Joins three metal strips on a plastic plate in a travel adapter, and keeps them joined while a blade is twisted.
- Datum: the plate's strip side, on the hole's axis.
- Plate: 1.5 mm thick, 2.9 mm hole. A plastic collar on the far side starts 4.2 mm from the axis.
- Strips, in order from the plate: 0.4, 0.6 and 0.5 mm thick, each with a 2.1 mm hole.
- The first two carry 5 A between them; the third is a spring that is pressed whenever the blade turns.
- The joint must stay tight if the plastic creeps.
- A 4 mm punch can reach the strip side.
- Two per adapter, 400,000 a year.

If the plate were squeezed between head and strips, creep would loosen the electrical joint. The rivet therefore has a shoulder: a 2.8 mm shank fills the plate's 1.5 mm thickness, and the strips are clamped against its end, metal on metal.

A 2 mm tail passes the 1.5 mm stack of strips and is set to a head 3 mm across and 0.6 mm high, which a 4 mm punch can form. On the other side, a flat crown 4.2 mm across and 0.9 mm high holds the plate and stays clear of the collar.

Brass C260 is ductile enough to head cold and then rivet. All steps lie on one axis, so cold heading makes the part without turning. Nickel plating protects the surface.

The model, in FreeCAD:

```python
"""Rivet, drawn as set; before that its 2 mm tail is straight and about 3 mm long.

Z = 0 is the plate's far side, under the crown. The plate's strip side is at Z = -1.5, and the strips lie below it.
"""

import FreeCAD as App
import Part
from FreeCAD import Vector

TAIL_D, HEAD_D, HEAD_H = 2, 3, 0.6  # riveted tail; a 4 mm punch sets it, beside the second strip's spring jaws
STRIP = 0.6
WIPER_T = 0.4
DETENT_T = 0.5
PLATE_T = 1.5
RIVET_D = 2.8
RIVET_HEAD = 4.2


def shank(body, d, length, grip=STRIP):
    """A shank, and the tail that is riveted over the strip."""
    return body.multiFuse([
        Part.makeCylinder(d / 2, length, Vector(0, 0, -length)),
        Part.makeCylinder(TAIL_D / 2, grip, Vector(0, 0, -length - grip)),
        Part.makeCylinder(HEAD_D / 2, HEAD_H, Vector(0, 0, -length - grip - HEAD_H)),
    ]).removeSplitter()


RIVET_GRIP = WIPER_T + STRIP + DETENT_T

# its shoulder clamps the three strips (wiper, contact and detent spring, in order from the plate), metal on metal
rivet = Part.makeCylinder(RIVET_HEAD / 2, 0.9)
rivet = shank(rivet, RIVET_D, PLATE_T, RIVET_GRIP)

result = rivet
Part.show(result)
```
